Please design the barrel of a pneumatic stopper cylinder, 3,000 a year. Datum: its foot and the cylinder axis; x is to the right, y to the rear.

- A 50 mm piston with a ring magnet slides 30 mm in it, at up to 1.0 MPa.
- Upper cover: sits on the top face at z = 84, with a 51.92 mm spigot 11 long carrying an O-ring. Four M5 screws at x, y = ±24.
- Lower cover: 51.92 mm, from z = 6.5 to 13.5, its O-ring at 9.5 to 12.2. A DIN 472 ring 52 x 2 lies under it.
- Raising air arrives through the top face at x = -16, y = -26.7 and must reach the bore above the lower O-ring.
- A position switch, 12 x 9 x 26.5, sits on the left as near the bore as possible, from z = 48.5 up. Its bracket has an M3 screw at y = 23.5, z = 70, on a face 32 from the axis.

The barrel hangs in a 75 mm gap. Keep it light.

The barrel is cylinder, air duct and switch mount in one, so I cast it in A356 in a gravity die. The die gives the side recesses that a block would need milled in every piece.

The outside is 64 mm square with bevelled corners. In the recesses a round tube stands free, 4.5 mm thick and 3.5 at the upper cover, and the switch lies against it. Hoop stress at the cover is 1.0 × 26 / 3.5 = 7.4 MPa.

Both ends are bored to 52 mm with 20° lead-ins, so the O-rings slide in uncut. A further ramp leads the lower O-ring out of the circlip groove.

The air duct is drilled from both ends, 41.5 mm from above and 43.5 mm from below, so neither drill is long. The lower half sits 2.8 mm aside and clears the ball seat of the cross hole. That hole rises 10° and opens above the lower cover's O-ring. Steel balls close its mouth and the foot. The bore is honed and hard-anodised for the seals.

CAD program (build123d, mm):

```python
"""Barrel."""

from math import cos, radians, sin, tan
from build123d import *

BORE = 50
CORE_DRAFT = 3
SEAT_D = 52
RAMP, RAMP_L = 0.9, 2.5  # 20 degree lead-ins, whose mouths are wider than the largest O-ring
BARREL_W, BARREL_H, BEVEL, BEVEL_R = 64, 84, 5.5, 2
TUBE_R = 29.5
POCKET_W, POCKET_Z, POCKET_DEEP = 40, (26, 80), 7
POCKET_STEP, SPARE_SCREW = (11, 42), (-17, 33.5)  # a boss in the pocket's corner, tapped M3 for a second switch
PANEL = [(-15, -6), (16, -6), (14, 60), (-9, 60), (-10.5, 7), (-15, 6)]  # the front recess goes round the air passage
REAR_PANEL = [(-16, -6), (16, -6), (14, 60), (-14, 60)]
PANEL_DEEP = 2
CIRCLIP_Z, CIRCLIP_T, CIRCLIP_GROOVE_D, CIRCLIP_GROOVE_W = 4.5, 2, 55, 2.15  # DIN 472 52 x 2, with the standard's edge margin
BOLT_AT = [(sx * 24, sy * 24) for sx in (-1, 1) for sy in (-1, 1)]  # M5
BOLT_TAP, BOLT_DRILL = 10, 11.5
PASSAGE_X, PASSAGE_Y, PASSAGE_D, PASSAGE_DEEP = -16, -26.7, 5.4, 41.5  # the air passage's upper half
FOOT_AT, FOOT_D, FOOT_DEEP = (-18.5, -25.5), 5.7, 43.5  # its lower half overlaps the upper one, and passes behind the seat of the cross hole's ball
AIR_D, CROSS_Z, CROSS_DEEP, CROSS_RISE = 3, 12.5, 16, 10
CROSS_WAY = (0, cos(radians(CROSS_RISE)), sin(radians(CROSS_RISE)))  # the cross hole rises, and opens above the bottom plate's O-ring
BALL_SEAT_D = 3.94
BALL_SUNK = 2.4
BALL_SEAT_DEEP = BALL_SUNK + 1.5
FOOT_SEAT_D = 5.97
FOOT_SEAT_DEEP = 9.5
SPIGOT_H = 11
PLATE_T = 7
SWITCH_SCREW_Y = 23.5
SWITCH_SCREW_Z = 70
SWITCH_TAP = 5
SWITCH_DRILL = 6
PLATE_AT = CIRCLIP_Z + CIRCLIP_T
CUT = Mode.SUBTRACT


def outline(points, radius=0):
    with BuildSketch() as sketch:
        with BuildLine():
            Polyline(*points, close=True)
        make_face()
        if radius:
            fillet(sketch.vertices(), radius)
    face = sketch.face()
    return face if face.normal_at().Z > 0 else -face


def half_section(points, radius=0):
    """(radius, z) points as a face to revolve about z."""
    return Plane.XZ * outline(points, radius)


def span(u0, u1, v0, v1):
    return [(u0, v0), (u1, v0), (u1, v1), (u0, v1)]


def ring(inner, outer, z, height):
    with BuildPart() as part:
        revolve(half_section(span(inner / 2, outer / 2, z, z + height)), Axis.Z)
    return part.part


def drafted(sketch, height, angle, edge=0):
    """A boss or core that narrows away from its sketch, upward or downward, with its far edge rounded."""
    with BuildPart() as part:
        extrude(sketch, abs(height), dir=(0, 0, 1))
        draft([f for f in part.faces() if abs(f.normal_at().Z) < 0.5], Plane.XY, angle)
        if edge:
            fillet(part.edges().group_by(Axis.Z)[-1], edge)
        if height < 0:
            mirror(about=Plane.XY, mode=Mode.REPLACE)
    return part.part


def drilling(at, along, *steps, point=0.3, sink=0):
    """A stepped hole, (diameter, depth) from the mouth inward, that ends in a 118 degree point or flat; sink is its countersink's diameter."""
    z = (sink - steps[0][0]) / 2 if sink else -1
    points = [(0, 0), (sink / 2, 0)] if sink else [(0, z)]
    for d, depth in steps:
        points += [(d / 2, z), (d / 2, depth)]
        z = depth
    with BuildPart() as part:
        revolve(half_section(points + [(0, z + point * d)]), Axis.Z)
    return Plane(at, z_dir=along).location * part.part


def barrel_corners(grow=0):
    a, b = BARREL_W / 2 + grow, BARREL_W / 2 - BEVEL + grow * tan(radians(22.5))
    return [(a, -b), (a, b), (b, a), (-b, a), (-a, b), (-a, -b), (-b, -a), (b, -a)]


BARREL_BORE = [(SEAT_D / 2 + RAMP, 0), (SEAT_D / 2, RAMP_L), (SEAT_D / 2, PLATE_AT + PLATE_T + 0.1), (BORE / 2, PLATE_AT + PLATE_T + 0.1),
               (BORE / 2, BARREL_H - SPIGOT_H - 3), (SEAT_D / 2, BARREL_H - SPIGOT_H), (SEAT_D / 2, BARREL_H - RAMP_L), (SEAT_D / 2 + RAMP, BARREL_H)]
RING_RAMP = [(SEAT_D / 2 + RAMP, CIRCLIP_Z + CIRCLIP_GROOVE_W), (SEAT_D / 2, CIRCLIP_Z + CIRCLIP_GROOVE_W + RAMP_L)]  # leads the O-ring out of the circlip's groove


def barrel_casting(stock=0):
    """The barrel's cast outside, with stock on both ends."""
    side, (low, high) = POCKET_W / 2, POCKET_Z
    rim = [(-side, low), (POCKET_STEP[0], low), POCKET_STEP, (side, POCKET_STEP[1]), (side, high), (-side, high)]
    with BuildPart() as pocket:
        add(Plane.YZ.offset(BARREL_W / 2) * drafted(outline(rim, 3), -POCKET_DEEP - 1, CORE_DRAFT))
        with BuildSketch() as floor:
            Rectangle(BARREL_W - 2 * POCKET_DEEP, BARREL_W)
            Circle(TUBE_R)
            fillet([v for v in floor.vertices() if 1 < abs(v.Y) < POCKET_W / 2], 2)
        extrude(amount=BARREL_H, mode=CUT)
        walls = [f for f in pocket.faces() if abs(f.normal_at().X) < 0.1]
        fillet([e for f in walls for e in f.edges() if e.bounding_box().max.X < TUBE_R + 1], 1.5)
    with BuildPart() as part:
        extrude(Plane.XY.offset(-stock) * outline(barrel_corners(), BEVEL_R), BARREL_H + 2 * stock)
        with PolarLocations(0, 2):
            add(pocket.part, mode=CUT)
        add(Plane.XZ.offset(BARREL_W / 2) * drafted(outline(PANEL, 2.5), -PANEL_DEEP, 20, 1), mode=CUT)
        add(Plane.XZ.offset(-BARREL_W / 2) * drafted(outline(REAR_PANEL, 2.5), PANEL_DEEP, 20, 1), mode=CUT)
    return part.part


with BuildPart() as part:
    add(barrel_casting())
    revolve(half_section([(0, 0), *BARREL_BORE, (0, BARREL_H)]), Axis.Z, mode=CUT)
    add(ring(BORE, CIRCLIP_GROOVE_D, CIRCLIP_Z, CIRCLIP_GROOVE_W), mode=CUT)
    revolve(half_section([(0, RING_RAMP[0][1]), *RING_RAMP, (0, RING_RAMP[1][1])]), Axis.Z, mode=CUT)
    for at in BOLT_AT:
        add(drilling((*at, BARREL_H), (0, 0, -1), (5, BOLT_TAP), (4.2, BOLT_DRILL)), mode=CUT)
    add(drilling((*FOOT_AT, 0), (0, 0, 1), (FOOT_SEAT_D, FOOT_SEAT_DEEP), (FOOT_D, FOOT_DEEP)), mode=CUT)
    add(drilling((PASSAGE_X, PASSAGE_Y, BARREL_H), (0, 0, -1), (PASSAGE_D, PASSAGE_DEEP)), mode=CUT)
    add(drilling((PASSAGE_X, -BARREL_W / 2, CROSS_Z), CROSS_WAY, (BALL_SEAT_D, BALL_SEAT_DEEP), (AIR_D, CROSS_DEEP)), mode=CUT)
    for at in ((SWITCH_SCREW_Y, SWITCH_SCREW_Z), SPARE_SCREW):
        add(drilling((-BARREL_W / 2, *at), (1, 0, 0), (3, SWITCH_TAP), (2.5, SWITCH_DRILL)), mode=CUT)

result = part.part
```
